The belly of a drone's fuselage is open for its camera. One member along each side must carry the tail's bending past that opening. 300 a year.

Datum: x from the centreline, y aft from the wing's leading edge, z up from the floor.

- It runs from a frame at y 71 to the rear face of another at y 299, and is bonded to both and to the side skin.
- Its underside is 198 mm up at y 84 and rises aft at 6.3°, just above the belly cover's ledge.
- At that level the skin's inside lies at x 81 at the front, 72.5 at y 185 and 61 at the rear, and leans outward going up.
- A camera plate 106 mm wide passes between the two members from below, from y 103 to 217.
- A tail load of 85 N, 880 mm behind the opening's front, gives 75 N·m. Over a depth of 140 mm and two sides, that is 270 N along each member.

The member is a flat strip with two curved edges, so I cut it by laser from 3 mm aircraft plywood, which bonds well to frames and skin.

It is 12 mm wide. The section of 36 mm² carries 270 N at 7.5 MPa, even if the skin takes nothing. Where the camera plate passes closest, the inner edge is at about x 57, which leaves 4 mm.

The outer edge follows the skin where the underside touches it. The laser cuts this edge square and the skin leans away above it, so glue fills a thin wedge. Bonded there along its full length, the strip is held against buckling across its 3 mm thickness. The ends run through the thickness of both frames. The shape has no handed features, so the same piece turned over serves the other side.

CAD program (OpenSCAD, mm):

```openscad
// Longeron, drawn flat with its underside at z = 0. The origin lies on the
// centreline, at y 84 and z 198 from the brief's datum; in place, the part's
// y axis rises aft at 6.3 degrees.

$fn = 96;

PLY = 3;
LONGERON_W = 12;

// Where the longeron's underside meets the skin, in the longeron's own place.
edge = [ // x, y, slope dx/dy
    [81.085, -12.777, -0.02721],
    [78.591,  33.038, -0.07783],
    [74.483,  78.853, -0.09397],
    [70.099, 124.667, -0.10237],
    [65.201, 170.482, -0.10434],
    [61.028, 216.297, -0.07404],
];
STEPS = 16; // segments between two points of the edge

// A point between two rows of the edge, on a cubic with their slopes.
function between(a, b, t) =
    let (h = b[1] - a[1])
    [
        (1 + 2 * t) * pow(1 - t, 2) * a[0] + t * pow(1 - t, 2) * h * a[2]
            + t * t * (3 - 2 * t) * b[0] + t * t * (t - 1) * h * b[2],
        a[1] + t * h
    ];

function spline(rows) = [
    for (k = [0 : len(rows) - 2], i = [0 : STEPS - 1])
        between(rows[k], rows[k + 1], i / STEPS),
    [rows[len(rows) - 1][0], rows[len(rows) - 1][1]]
];

// carries the tail's bending past the belly's opening
module longeron() {
    outer = spline(edge);
    inner = [for (i = [len(outer) - 1 : -1 : 0]) outer[i] - [LONGERON_W, 0]];
    linear_extrude(height = PLY)
        polygon(concat(outer, inner));
}

longeron();
```
